- Joins the two ends of a small servo motor, holds its stator core and carries its heat away. Datum: front end face and shaft axis; angles from +x, with +y toward the connector.
- Front end piece: 46.96 mm spigot, 6 mm long, with an O-ring. Four M3 screws at radius 27 mm, at 60, 120, 210 and 330°, reach 6.2 mm in.
- Rear end piece: joint face at 155 mm, 48.56 mm spigot, 6 mm long, with an O-ring. Screws at the same four places, and four more at radius 28 mm, at 30, 150, 240 and 300°; they reach up to 7 mm in.
- Steel core: 48.09 mm outside, from 29 to 99 mm, entering from the rear. It must not slip under 2.69 N m at 125 °C.
- Four mounting bolts on a 63 mm circle at 45°, heads 8.5 mm, must be reachable from behind.
- About 43 W of heat, no fan. Room: 65 mm square.
- 20,000 a year.

The outline has to be the same from end to end and the wall has to conduct, so I saw the housing from a 6063-T6 extrusion and bore the fits.

Corner reliefs of 5 mm radius clear the bolt heads by 0.75 mm and leave lobes with metal for the screws. The outline is 55 mm across, with 3.5 mm of wall on the flats beside the core. Between a relief and the rear bore 2.2 mm of wall is left, and 1.2 mm between that bore and the threads at 27 mm radius.

The core is held by shrinkage: the 48 mm bore is 0.09 mm smaller than the core. Aluminium grows faster than steel, so 0.03 mm is left at 125 °C. At 180 °C the core drops in with 0.09 mm of play. It stops on a shoulder 0.5 mm high, where the bore narrows to 47 mm. The rear bore of 48.6 mm lets the core pass freely until it reaches its seat.

The threads are 9 mm deep in 11 mm holes. Two shallow flutes run down the left side and two down the right.

CAD program (CadQuery, mm):

```python
"""Housing."""

import cadquery as cq
from math import cos, radians, sin, tan

FRAME = 55
FLANGE_SCREW_R, FLANGE_SCREW_ANGLES = 27, (60, 120, 210, 330)  # M3; the shield's own screws stand in line with them
COVER_SCREW_R, COVER_SCREW_ANGLES = 28, (30, 150, 240, 300)
LEAD_IN = 0.5
M3 = 3
M3_TAP_DRILL = 2.5
DRILL_POINT = 140
FLANGE_T = 9
BOLT_CIRCLE = 63
HOUSING_Z, HOUSING_L = FLANGE_T, 155
RELIEF_R = 5  # round the mounting bolts' heads
FLUTE_AT, FLUTE_W, FLUTE_DEPTH = 8, 8, 1.6
EDGE_R, LOBE_R = 1.5, 2.5
FRONT_BORE = 47
STATOR_D = 48
REAR_BORE = 48.6
PORT_THREAD, PORT_DRILL = 9, 11  # depths
SHEETS = 200
SHEET_T = 0.35
STACK_Z, STACK_L = 38, SHEETS * SHEET_T
STACK_END = STACK_Z + STACK_L


def slope(angle):
    return tan(radians(angle))


def polar(r, angle):
    return r * cos(radians(angle)), r * sin(radians(angle))


FRONT_PORTS = [polar(FLANGE_SCREW_R, angle) for angle in FLANGE_SCREW_ANGLES]
COVER_PORTS = [polar(COVER_SCREW_R, angle) for angle in COVER_SCREW_ANGLES]


def section(*points):
    """Half section of a round piece, from (diameter, z) corners."""
    return cq.Workplane("XZ").polyline([(d / 2, z) for d, z in points]).close()


def tapped_hole(d, drill, thread, depth):
    """A blind tapped hole down from z = 0, with its chamfer and the drill's point."""
    point = drill / 2 / slope(DRILL_POINT / 2)
    return section(
        (0, 0), (d + 0.4, 0), (d, -0.2), (d, -thread), (drill, -thread), (drill, -depth), (0, -depth - point)
    ).revolve(360, (0, 0, 0), (0, 1, 0))


def frame(length):
    """The housing's bar: flat top and bottom, bolt reliefs in the corners, two flutes a side."""
    bolt = polar(BOLT_CIRCLE / 2, 45)[0]
    flute_r = (FLUTE_W**2 / 4 + FLUTE_DEPTH**2) / (2 * FLUTE_DEPTH)
    reliefs = (
        cq.Workplane("XY")
        .rarray(2 * (bolt + RELIEF_R), 2 * (bolt + RELIEF_R), 2, 2)
        .rect(4 * RELIEF_R, 4 * RELIEF_R)
        .extrude(length)
        .edges("|Z")
        .fillet(RELIEF_R)
    )
    flutes = (
        cq.Workplane("XY")
        .rarray(FRAME + 2 * (flute_r - FLUTE_DEPTH), 2 * FLUTE_AT, 2, 2)
        .circle(flute_r)
        .extrude(length)
    )
    return (
        cq.Workplane("XY")
        .rect(FRAME, FRAME)
        .extrude(length)
        .cut(reliefs)
        .cut(flutes)
        .edges("|Z")
        .filter(lambda e: abs(e.Center().x) > FRAME / 2 - 0.01)
        .fillet(EDGE_R)
        .edges("|Z")
        .filter(lambda e: abs(e.Center().y) > FRAME / 2 - 0.01)
        .fillet(LOBE_R)
    )


STATOR_STOP, STATOR_ENTRY = STACK_Z - HOUSING_Z, STACK_END - HOUSING_Z + LEAD_IN
ENTRY_L, MOUTH_L = (REAR_BORE - STATOR_D) / 2 / slope(30), LEAD_IN / slope(30)
HOUSING_BORE = [(FRONT_BORE + 2 * LEAD_IN, 0), (FRONT_BORE, MOUTH_L), (FRONT_BORE, STATOR_STOP), (STATOR_D, STATOR_STOP), (STATOR_D, STATOR_ENTRY),
                (REAR_BORE, STATOR_ENTRY + ENTRY_L), (REAR_BORE, HOUSING_L - MOUTH_L), (REAR_BORE + 2 * LEAD_IN, HOUSING_L)]

port = tapped_hole(M3, M3_TAP_DRILL, PORT_THREAD, PORT_DRILL)
front_port = port.rotate((0, 0, 0), (0, 1, 0), 180)
bore = section((0, 0), *HOUSING_BORE, (0, HOUSING_L)).revolve(360, (0, 0, 0), (0, 1, 0))

housing = frame(HOUSING_L).cut(bore)
for x, y in FRONT_PORTS:
    housing = housing.cut(front_port.translate((x, y, 0)))
for x, y in FRONT_PORTS + COVER_PORTS:
    housing = housing.cut(port.translate((x, y, HOUSING_L)))

result = housing
```
